In a diesel engine's silencer, exhaust gas runs to the far end through one tube and comes back through a second one, which is this part. On its way it must let sound out into the packing. 800 a year.

Positions run along the silencer from a partition plate at 0:

- The tube passes the partition and two baffles, at 170 and 720 mm. All three are 2 mm thick, have holes of 127.2 mm and hold it.
- It takes gas from the chamber beyond 720 mm and delivers it to the chamber before 0. The silencer's ends are at −225 and 905 mm.
- Raw gas enters the silencer between 0 and 170 mm and must not get into this tube there.
- A steel-wool sleeve, 5 mm thick, surrounds it between the baffles only, and the packing lies round that sleeve.
- The exhaust pipe before the silencer has a 110 mm bore.
- Gas at about 500 °C, and acid condensate when cold.

Hot gas and acid condensate call for stainless steel, so I use 304, 1.5 mm thick. The slots are laser cut in the flat sheet, which is then rolled and seam welded into a tube of 127 mm outside diameter. Its 124 mm bore is wider than the exhaust pipe's, so the tube doesn't throttle the gas.

It is 760 mm long and stands 19 mm proud of the partition and of the far baffle, which leaves room for the welds.

There are 162 slots of 6 × 48 mm: nine rows along the tube, with 18 slots round it in each. They open about a fifth of the wall between the baffles. The outermost ones stop 10 mm short of the baffles, so every slot opens into the packing. Between partition and first baffle the wall is plain, which keeps the raw gas from taking a short cut.

CAD program (CadQuery, mm):

```python
"""Return core. It lies along Y: the partition, the brief's 0, is at Y = -390, and the far baffle lies toward +Y."""

import cadquery as cq

SILENCER_T = 1.5
PARTITION_Y = -390
SILENCER_BAFFLE_Y = (-220, 330)
CORE_PROUD = 20
STACK_D = 127
CORE_SLOT, CORE_SLOT_ANGLES, CORE_SLOT_Y = (6, 48), range(10, 360, 20), range(SILENCER_BAFFLE_Y[0] + 35, SILENCER_BAFFLE_Y[1], 60)
RETURN_CORE_Y = (PARTITION_Y - CORE_PROUD, SILENCER_BAFFLE_Y[1] + CORE_PROUD)


def band_slots(y):
    """One ring of slot cutters, centred at y along the core."""
    return (
        cq.Workplane("XZ", origin=(0, y, 0))
        .polarArray(STACK_D / 2, CORE_SLOT_ANGLES[0], 360, len(CORE_SLOT_ANGLES))
        .rect(6, CORE_SLOT[0])
        .extrude(CORE_SLOT[1] / 2, both=True)
    )


ends = RETURN_CORE_Y

core = (
    cq.Workplane("XZ", origin=(0, ends[1], 0))
    .circle(STACK_D / 2)
    .circle(STACK_D / 2 - SILENCER_T)
    .extrude(ends[1] - ends[0])
)
for y in CORE_SLOT_Y:
    core = core.cut(band_slots(y))

result = core
```
